A small quadcopter's camera is tilted by hand, from level to 45° down, and this part holds it. All sizes are from the tilt axis. It swings in a slot 10.8 mm wide, cut in a dome of 16.2 mm radius; the slot starts 3.7 mm above the axis at the front and ends 111° round below the forward direction. Two saddles, with slots 2.7 mm wide, stand from 6.0 to 7.5 mm to either side. The slots are open at the top, where a keeper on the shell above, 1.35 mm over the axis, holds each pin down. An O-ring of 2.5 mm bore and 1.0 mm cord goes between each saddle and the part, squeezed to 0.8 mm, to hold the setting. Behind, the dome's wall has a notch whose floor, 10.5 mm wide, lies 1.6 mm below the axis, 6.6 to 7.6 mm back. The camera is 7.2 mm square and 3.6 mm deep, with a 7.0 mm lens that stands 2.3 mm out in front; its flat cable leaves rearward. Loads are a finger's push. 200,000 a year are needed.

The rings settle the width: 6.0 less 0.8 mm leaves 5.2 mm each side, which also gives 0.2 mm of play in the slot. The tilt pins are 2.5 mm, to suit the rings and the saddles, and reach 7.8 mm out, past the saddles.

I make it as a slice of the dome, moulded in ABS with 1.1 mm walls and open at the back, so the camera and its cable go in from behind. The slice runs on below the lens as an apron that ends 66° round from the front. It meets the slot's end after 111 − 66 = 45°, which is the lower stop. Two tails reach 7.4 mm back and come down on the notch's floor when the lens is level, which is the other stop.

The front is a flat face 15.0 mm ahead of the axis. A bevelled window, 7.8 × 7.4 mm and 1.5 mm deep, surrounds the 7.1 mm lens hole.

CAD program (build123d, mm):

```python
"""Lens carrier."""

from math import cos, radians, sin, tan
from build123d import *

WALL = 1.1  # shells
PIN_DRAFT = 0.7  # degrees; on the sides, the room and the tails
PLAY = 0.2  # between mouldings that move past each other
FLEX_Z = 25.6
DOME_Z = 27.2
DOME_R = 16.2
CARRIER_HALF, CARRIER_TOP, CARRIER_BOTTOM, CARRIER_FRONT = 5.2, 3.5, -6.2, -15.0  # from the tilt axis
LENS_DROP, LENS_D, WINDOW, WINDOW_DEPTH = 1.3, 7.0, (7.8, 7.4), 1.5
CARRIER_CORNER = 1.4
APRON_ANGLE = 66
WINDOW_BEVEL = 0.4
CARRIER_TAIL = 7.4
TILT_PIN_D = 2.5
TILT_PIN_X = 7.8


def slope(angle):
    return tan(radians(angle))


def polar(r, angle, about=(0, 0)):
    return about[0] + r * cos(radians(angle)), about[1] + r * sin(radians(angle))


def rectangle(x0, x1, y0, y1):
    return [(x0, y0), (x1, y0), (x1, y1), (x0, y1)]


def outline(points):
    """A closed wire. A point of four numbers is reached by an arc through the last two."""
    return Wire([Edge.make_three_point_arc(a[:2], b[2:], b[:2]) if len(b) == 4 else Edge.make_line(a[:2], b)
                 for a, b in zip(points, points[1:] + points[:1])])


def inset(wire, by):
    return wire.offset_2d(-by, kind=Kind.INTERSECTION) if by else wire


def prism(points, z0, z1, draft=0.0, less=0.0, on=Plane.XY):
    """The outline, less a margin, drawn from z0 to z1; it narrows on the way by the draft."""
    wire = points if isinstance(points, Wire) else outline(list(points))
    start = Pos(0, 0, z0) * inset(wire, less)
    if not draft:
        return on.location * Solid.extrude(Face(start), (0, 0, z1 - z0))
    return on.location * Solid.make_loft([start, Pos(0, 0, z1) * inset(wire, less + abs(z1 - z0) * slope(draft))], ruled=True)


def peg(at, d, z0, z1, draft=0.0):
    """An upright round of diameter d at z0."""
    plane = Plane((*at, z0), z_dir=(0, 0, 1 if z1 > z0 else -1))
    return Solid.make_cone(d / 2, d / 2 - abs(z1 - z0) * slope(draft), abs(z1 - z0),
                           plane) if draft else Solid.make_cylinder(d / 2, abs(z1 - z0), plane)


def rod(d, x0, x1, y=0.0, z=0.0):
    return Solid.make_cylinder(d / 2, abs(x1 - x0), Plane((min(x0, x1), y, z), z_dir=(1, 0, 0)))


def pair(*solids):
    """Each solid of the right side, and its mirror image."""
    return [copy for solid in solids for copy in (solid, solid.mirror(Plane.YZ))]


ALONG_Y = Plane((0, 0, 0), x_dir=(1, 0, 0), z_dir=(0, -1, 0))  # outlines in (x, z); its z runs toward the nose
ALONG_X = Plane.YZ  # outlines in (y, z)


def apron_end(tilt=0.0):
    return polar(DOME_R + 2, 180 + APRON_ANGLE + tilt)


def carrier_face(half, top):
    """An upright strip with round upper corners, in (x, z)."""
    r = CARRIER_CORNER
    x, z = polar(r, 45, (half - r, top - r))
    return [(half, -25), (half, top - r), (half - r, top, x, z), (r - half, top), (-half, top - r, -x, z), (-half, -25)]


def carrier(less=0.0):
    """The lens carrier: a square snout on a slice of the dome; with less, its room, open at the back."""
    back, front = (-0.1, -CARRIER_FRONT - WINDOW_DEPTH - less) if less else (0, -CARRIER_FRONT)
    slab = prism(carrier_face(CARRIER_HALF, CARRIER_TOP + PLAY), back, front, PIN_DRAFT, less, on=ALONG_Y)
    ball = Rot(0, 90, 0) * Solid.make_sphere(DOME_R - less * 1.05)
    if less:
        return ball & slab
    with BuildSketch() as snout:
        with Locations((0, (CARRIER_TOP + CARRIER_BOTTOM) / 2 + 0.5)):
            RectangleRounded(2 * CARRIER_HALF + 0.1, CARRIER_TOP - CARRIER_BOTTOM + 1, 1.0)
    return (ball + prism(snout.sketch.wire(), 8, 20, PIN_DRAFT, on=ALONG_Y)) & slab


def carrier_back():
    """The carrier's rear edge in (y, z), from the top down."""
    return [(0, 6), (0, FLEX_Z - DOME_Z - 0.1), (apron_end()[0] * 0.4, apron_end()[1] * 0.4), apron_end()]


with BuildPart() as part:
    add(carrier() & prism([*carrier_back(), (-20, -20), (-20, 6)], -8, 8, on=ALONG_X))
    add(carrier(WALL), mode=Mode.SUBTRACT)
    # tilt pins, and two tails that come down on the floor of the dome's notch when the lens looks ahead
    low = FLEX_Z - DOME_Z
    tail = prism(rectangle(CARRIER_HALF - WALL - 0.05, CARRIER_HALF, low - 0.07, 5), 0, -CARRIER_TAIL, PIN_DRAFT, on=ALONG_Y)
    add(pair(tail & prism([(0, -5), (CARRIER_TAIL, -5), (CARRIER_TAIL, low + 1.6), (0, CARRIER_TOP - 1)], 0, 8, on=ALONG_X)))
    add(pair(rod(TILT_PIN_D, CARRIER_HALF - 0.5, TILT_PIN_X)))
    with BuildSketch(ALONG_Y.offset(-CARRIER_FRONT)):
        with Locations((0, -LENS_DROP)):
            RectangleRounded(*WINDOW, 0.7)
    extrude(amount=-WINDOW_DEPTH, mode=Mode.SUBTRACT)
    with BuildSketch(ALONG_Y.offset(-CARRIER_FRONT)):
        with Locations((0, -LENS_DROP)):
            RectangleRounded(*(side + 2 * WINDOW_BEVEL for side in WINDOW), 0.7 + WINDOW_BEVEL)
    extrude(amount=-2 * WINDOW_BEVEL, taper=40, mode=Mode.SUBTRACT)
    add(ALONG_Y.location * peg((0, -LENS_DROP), LENS_D + 0.1, 11, 16), mode=Mode.SUBTRACT)

result = part.part
```
